If the shoulder straps of a standing patient's harness fail, two side straps must catch the patient, and each hooks into one of these on the outer face of a 40 x 40 x 3 mm steel rail. The hooks are 10 mm thick and 45 mm wide, the upholstered pad overhead starts 20 mm above the rail's middle and overhangs its face by about 120 mm, and one side may have to take the full 1,350 N in any direction. Made for indoor use and wiped with disinfectant, they are needed at a rate of 80 a year.

This part does nothing for years and then must not fail, so I keep it to one piece of S355 plate, 8 mm thick, with a long weld and nothing to come loose. It is 72 mm long and stands out 34 mm, well under the pad's edge.

The slot is 12 x 48 mm, 2 to 3 mm more than the hook each way. Outside it a 14 mm bar remains, and 12 mm at each end. The slot's corners have a radius of only 2 mm, which clears the corners of a square-edged hook by 0.9 mm. A 5 mm radius would leave an opening of only 9.1 mm at the edges of a 45 mm wide hook, and one 10 mm thick wouldn't go in.

The worst pull is square to the plate. At the slot's inner edge, 1,350 N x 19 mm bears on the two end legs, 256 mm³ together, for 100 MPa. The steel yields at 355. The outer corners are rounded to 14 mm so that they don't catch sheets or hands. It is laser cut flat, welded at the middle of the rail's face and painted with the frame.

The model, in OpenSCAD:

```openscad
// Harness loop. Welded on the back rail; the harness's two side straps hook in these, and hold the patient if the shoulder straps fail.

$fn = 96;

LUG_T = 8;
LUG_W = 34;
LUG_L = 72;
LUG_R = 14;
eps = 0.01;

module rect(u0, u1, v0, v1, r) {
    translate([u0, v0])
        offset(r = r) offset(delta = -r)
            square([u1 - u0, v1 - v0]);
}

module lug() {
    hull() {
        translate([0, -LUG_L / 2])
            square([LUG_W - LUG_R, LUG_L]);
        for (side = [-1, 1])
            translate([LUG_W - LUG_R, side * (LUG_L / 2 - LUG_R)])
                circle(r = LUG_R);
    }
}

difference() {
    translate([0, 0, -LUG_T / 2])
        linear_extrude(LUG_T)
            lug();
    translate([0, 0, -LUG_T / 2 - eps])
        linear_extrude(LUG_T + 2 * eps)
            rect(8, 20, -24, 24, 2);  // its small corners let a square-edged hook in
}
```
